Two lift batteries sit above the camera turret's mounting in a drone's bay. They need a seat that bridges the mounting.

Datum: midway between the packs, at their underside; y aft, z up.

- Packs: each 58 wide, 160 long, 120 high and 2.15 kg, side by side with a 4 mm gap.
- Two cinch straps, 20 wide, go round both packs at y ±55.
- The plywood floor is at z −38, with 3.4 mm holes at x ±98, y −35 and 70, close to the ledges that carry it. Screws come from below.
- Between them stands the turret's plate, 118 × 108, centred at y 10 and up to 21 above the floor. Its middle screws and plugs, within a 60 mm circle, must be reached from above.
- Other equipment begins at y −85.
- 3.8 g, or 160 N for both packs. 40 a year.

The tray has to stand wide, so that its load reaches the floor near the ledges and not in the middle of the plywood. Splayed legs do this and also clear the turret's plate. With a rim, slots and legs in one piece, sintered PA12 is the natural choice.

The deck is 2.5 mm thick, with a 12 mm rim and a 4 mm rib between the packs. Each pack has 1.5 mm of play at both ends. At its outer side 3 mm stays free for the straps, which pass through slots in the deck.

Each leg is about 3 mm thick and 20 mm wide. A front one takes 53 N, or 73 N along its slope, which is 1.2 MPa. The legs' lines meet about 7 mm above the packs' centre, so a side load hardly bends them.

Four 9 mm bosses take the screws. A 64 mm hole leads down to the turret's fixings.

The model, in CadQuery:

```python
"""Pack tray. Bridges the turret's plate."""

import cadquery as cq

FAR = 400  # reach of a cut that goes right through
FLOOR_Z = -68
PACK = (58, 160, 120)
PACK_Y = 330
PACK_Z = -30
PACK_GAP = 4
PACK_PLAY = 1.5
PACK_STRAPS_Y, PACK_STRAP, TRAY_HALF, TRAY_T = (-55, 55), (20, 1.2), 65, 2.5
TRAY_FOOT_X = 98  # the legs splay out to the floor's ledges
TRAY_SCREWS = tuple((s * TRAY_FOOT_X, y) for s in (-1, 1) for y in (-35, 70))
TURRET_Y = 340

half_y, t, foot = PACK[1] / 2 + PACK_PLAY, TRAY_T, FLOOR_Z - PACK_Z
side = PACK_GAP / 2 + PACK[0]
front, rear = TRAY_SCREWS[0][1], TRAY_SCREWS[1][1]

leg = (
    cq.Workplane("XZ", origin=(0, front - 8, 0))
    .polyline([
        (TRAY_HALF, 0),
        (TRAY_HALF - 2, -t),
        (TRAY_FOOT_X - 2, foot),
        (TRAY_FOOT_X + 2, foot),
        (TRAY_FOOT_X + 2, foot + 1),
    ])
    .close()
    .extrude(-(rear - front + 16))
)
tray = (
    cq.Workplane("XY", origin=(0, 0, -t))
    .rect(2 * TRAY_HALF, 2 * (half_y + t))
    .extrude(12 + t)
    .union(leg)
    .union(leg.mirror("YZ"))
)

# pockets for the two packs
pocket_x0, pocket_x1 = PACK_GAP / 2, TRAY_HALF - 2
pockets = (
    cq.Workplane("XY")
    .pushPoints([(s * (pocket_x0 + pocket_x1) / 2, 0) for s in (1, -1)])
    .rect(pocket_x1 - pocket_x0, 2 * half_y)
    .extrude(13)
)

# strap slots
straps = (
    cq.Workplane("XY")
    .pushPoints([(s * side, y) for s in (1, -1) for y in PACK_STRAPS_Y])
    .rect(6, PACK_STRAP[0] + 2)
    .extrude(t + 1, both=True)
)

# windows at the front of the floor
window_x0, window_x1 = 12, side - 10
window_y0, window_y1 = -half_y + 6, PACK_STRAPS_Y[0] - PACK_STRAP[0] / 2
windows = (
    cq.Workplane("XY")
    .pushPoints([(s * (window_x0 + window_x1) / 2, (window_y0 + window_y1) / 2) for s in (1, -1)])
    .rect(window_x1 - window_x0, window_y1 - window_y0)
    .extrude(t + 1, both=True)
)

# slots through the legs
leg_slots = (
    cq.Workplane("YZ")
    .center((front + rear) / 2, foot / 2 - 1)
    .slot2D(rear - front - 24, 20)
    .extrude(FAR, both=True)
)
tray = tray.cut(pockets).cut(straps).cut(windows).cut(leg_slots)

# screw bosses on the feet
bosses = cq.Workplane("XY", origin=(0, 0, foot)).pushPoints(TRAY_SCREWS).circle(9 / 2).extrude(12)
bores = cq.Workplane("XY", origin=(0, 0, foot - 1)).pushPoints(TRAY_SCREWS).circle(2.3 / 2).extrude(14)
tray = tray.union(bosses).cut(bores)

# the way to the turret's screws and plugs
tray = tray.cut(
    cq.Workplane("XY", origin=(0, TURRET_Y - PACK_Y, -t - 1)).circle(64 / 2).extrude(13 + t + 1)
)

result = tray
```
